An inductive switch on a robot's slide must see metal over the working stroke and lose it 10 mm before either end. Design the target it reads.

The target sits on the side of the crosswise arm, a steel wall 6.35 mm thick. Measure y along the arm from the beam's centre and z up from the arm's foot. The switch is an M8 type rated for 4 mm. It travels from y 148 to 648 at z 57, and its nose can be set from 5 to 20 mm off the arm's side. Guide blocks pass above and below, leaving z 40.4 to 73.4 free; the slide's plate passes 31 mm off the arm's side. There is no load beyond vibration. The shop is warm, with some oil mist. We need 150 a year.

Losing the signal 10 mm before each end fixes the strip's ends at y 158 and 638, so it is 480 mm long. It must be magnetic steel to give the switch its full range.

Bright S235 flat, 19.05 × 6.35 mm, comes to size in width and thickness. Sawing, drilling and zinc plating finish it. The width covers the 8 mm switch with 5.5 mm to spare on each side and leaves about 7 mm to the guide blocks.

Five countersunk M4 screws, 112 mm apart, hold it to the arm. Their heads must lie flush, because the switch passes only 2 mm away. The countersinks go 2.2 mm deep, which leaves about 4 mm of steel under them. An M4 × 12 screw then reaches 5.6 mm into the arm's wall.

The part in FreeCAD (millimetres):

```python
"""Cam strip."""

import FreeCAD as App
import Part
from FreeCAD import Vector

RIGHT = Vector(1, 0, 0)
CLEAR = {3: 3.4, 4: 4.5, 5: 5.5, 6: 6.6, 8: 9, 12: 13.5}
Y_RANGE = (-480, 20)
OVERTRAVEL = 10  # the switch loses the strip so far before either end of its travel
TUBE_H = 114.3
SKIM = 0.5
ARM_H = TUBE_H - SKIM
CAM_W = 19.05
CAM_T = 6.35
SLIDE_Y = 730
Y_SENSOR_AT = (-102, 61)
CAM_Y = [SLIDE_Y + Y_SENSOR_AT[0] + end - s * OVERTRAVEL for s, end in zip((-1, 1), Y_RANGE)]  # the strip's two ends


def span(mid, size):
    return mid - size / 2, mid + size / 2


def block(x, y, z):
    return Part.makeBox(x[1] - x[0], y[1] - y[0], z[1] - z[0], Vector(x[0], y[0], z[0]))


def countersink(point, way, screw, depth):
    d, head = CLEAR[screw], 2.24 * screw  # ISO 10642
    sink = (head - d) / 2
    cone = Part.makeCone(head / 2, d / 2, sink, point, way)
    return cone.fuse(Part.makeCylinder(d / 2, depth - sink, point + way * sink, way))


CAM_SCREWS = [sum(CAM_Y) / 2 + 112 * k for k in range(-2, 3)]

strip = block((-CAM_T, 0), CAM_Y, span(ARM_H / 2, CAM_W))
strip = strip.cut([countersink(Vector(-CAM_T, y, ARM_H / 2), RIGHT, 4, CAM_T) for y in CAM_SCREWS])

result = strip.removeSplitter()
Part.show(result)
```
